Design the pivot pin on which a drone's propeller blade folds. In flight the blade flings outward and pulls on the pin with up to 4.5 kN, and lets go at every stop.

Heights count from the hub's underside, which lies on the motor. The hub is 8 mm thick, with a 12 mm reamed hole and, from below, a recess 16 mm across and 1.5 mm deep. Above it sits the blade between two thin washers; its bore is 12.2 mm. At height 22.4 a plate 3 mm thick rests on the pin, and its 10 mm reamed hole must be held without play. An M6 screw from above clamps that plate to the pin through a washer.

The pin must not turn in the hub, nor be drawn up through it by the screw. The blade swings on it each time the aircraft is packed. Water and fertiliser get in. Quantity: 3,600 a year.

The pull should be shared between hub and plate, so the pin is held at both ends and the screw only clamps.

From below: a collar 15 mm across sits in the recess and stops the screw from drawing the pin up. Then comes a seat of 12.03 mm, pressed into the 12 mm hole so that it can't turn. The blade's journal is 11.95 mm. At height 22.4 it steps down to a spigot of 10.02 mm for the plate. The spigot is 2.8 mm high, just under the plate's 3, so the washer clamps the plate onto the shoulder.

The spigot is turned to 10.015 to 10.024 mm (10 p6), a light press fit that the M6 screw draws home. A sliding spigot of 9.97 mm wouldn't hold the plate without play: in a hole reamed to 10.000 to 10.015 mm it would have 0.03 to 0.045 mm. The screw's grip, about 6 kN x 0.15 = 0.9 kN, is less than the plate's 2.25 kN, so the plate would shift at every start and stop. The plate joins two such pins, so its designer is asked to space its holes as the hub's are, within 0.02 mm; a larger difference would bend the pins.

The M6 thread is 12 mm deep and hollows the spigot. Half the pull in shear there is 2,250 N / 50 mm² = 45 MPa. Bending between hub and plate is higher, about 15 N m / 157 mm³ = 95 MPa, which stainless steel still bears well.

Stainless 303 cuts freely, though it resists fertiliser a little less well than 304. All diameters are concentric, so the pin is turned, tapped and parted off in one chucking.

The model, in CadQuery:

```python
"""Blade bush."""

import cadquery as cq

PITCH = {3: 0.5, 4: 0.7, 5: 0.8, 6: 1.0}
TAP_DRILL = {3: 2.5, 4: 3.3, 5: 4.2, 6: 5.0}
LEAD_IN = 0.5
SEAT_PLAY = 0.05
MOTOR_TOP = 74
PRESS = 0.03
SPIGOT_PRESS = 0.02                           # 10 p6: a light press fit, so that the plate has no play
HUB_T = 8
BUSH_D = 12
WASHER_T = 1
ROOT_T = 12
BLADE_END_PLAY = 0.4                          # room for the nylon eye to swell, so that the plate always seats on the pin's shoulder
BUSH_COLLAR, BUSH_SPIGOT, BUSH_TAP = (15, 1.5), (10, 2.8), 12      # the pivot is located in hub and plate
HUB_TOP = MOTOR_TOP + HUB_T + ROOT_T + 2 * WASHER_T + BLADE_END_PLAY


def tapped(body, m, depth):
    """Blind threads, drilled three pitches deeper."""
    return body.faces(">Z").workplane().cboreHole(TAP_DRILL[m], m, depth, depth + 3 * PITCH[m])


BUSH_SHOULDER = HUB_TOP - MOTOR_TOP
BUSH_TOP = BUSH_SHOULDER + BUSH_SPIGOT[1]
BUSH = [(d / 2, z) for d, z in (      # from its top: the plate's spigot, the blade's journal, the press seat in the hub, the collar
    (BUSH_SPIGOT[0] - 0.7, BUSH_TOP), (BUSH_SPIGOT[0] + SPIGOT_PRESS, BUSH_TOP - 0.3), (BUSH_SPIGOT[0] + SPIGOT_PRESS, BUSH_SHOULDER), (BUSH_D - SEAT_PLAY, BUSH_SHOULDER), (BUSH_D - SEAT_PLAY, HUB_T),
    (BUSH_D + PRESS, HUB_T - LEAD_IN), (BUSH_D + PRESS, BUSH_COLLAR[1]), BUSH_COLLAR, (BUSH_COLLAR[0], 0.1))]


def make_blade_bush():
    """The blade's pivot. It takes the pull in double shear; the screw only draws the plate onto its shoulder."""
    body = (
        cq.Workplane("XZ")
        .polyline([(0, BUSH_TOP), *BUSH, (0, BUSH[-1][1])])
        .close()
        .revolve(360, (0, 0), (0, 1))
    )
    return tapped(body, 6, BUSH_TAP)


result = make_blade_bush()
```
